Two 47 mm bearings sit in the hub of a vacuum pump's circling scroll, and a bellows full of air pushes the hub forward off them with 1.35 kN; we need 400 parts a year that hold their outer rings in from behind. The rear outer ring's face, our datum, spans 41.4 to 45 mm in diameter and stands 0.3 mm out of the 70 mm aluminium hub, which has three equally spaced M4 threads on a 59 mm circle. A 28.5 mm inner ring and a 27 mm spacer turn in the middle, and a counterweight sweeps past 6 mm behind the datum, leaving a diameter of 77 mm clear, all in air at 1,800 rpm.

The part has to press on the outer ring only, and stay clear of everything that turns. A flat ring does this, so it is laser-cut from 4 mm C45 plate and blackened.

The 40 mm bore covers the whole face of the outer ring and stays almost 6 mm away from the inner one. Because the outer ring stands 0.3 mm proud, the plate clamps it before it can rest on the hub.

The thrust puts 1,350 / 3 = 450 N on each M4 screw, or 450 / 8.78 mm² = 51 MPa, besides its preload. The heads are countersunk: only 2 mm remains between plate and counterweight, and a 4 mm high cap head would strike it. The countersinks go 2.2 mm deep and leave 1.8 mm of plate beneath. With an outside diameter of 72 mm there are 2 mm of metal beyond them.

The part in OpenSCAD (millimetres):

```openscad
// Crank retainer.

$fn = 192;

eps = 0.01;

M4_CLEAR = 4.5;
HUB_D = 70;
CRANK_RETAINER_SCREWS = [for (k = [0:2]) 30 + 120 * k];  // angles
CRANK_RETAINER_SCREW_R = 29.5;

inner_d = 40;
outer_d = HUB_D + 2;
thickness = 4;

// Clearance hole for an ISO 10642 head, from its mouth down to end.
module countersunk(m, clear, mouth, end) {
    head = 1.12 * m;
    hole = clear / 2;
    rotate_extrude()
        polygon([
            [0, end - eps],
            [hole, end - eps],
            [hole, mouth - (head - hole)],
            [head, mouth],
            [head, mouth + eps],
            [0, mouth + eps]
        ]);
}

difference() {
    cylinder(d = outer_d, h = thickness);

    translate([0, 0, -eps])
        cylinder(d = inner_d, h = thickness + 2 * eps);

    for (a = CRANK_RETAINER_SCREWS)
        rotate([0, 0, a])
            translate([CRANK_RETAINER_SCREW_R, 0, 0])
                countersunk(4, M4_CLEAR, thickness, 0);
}
```
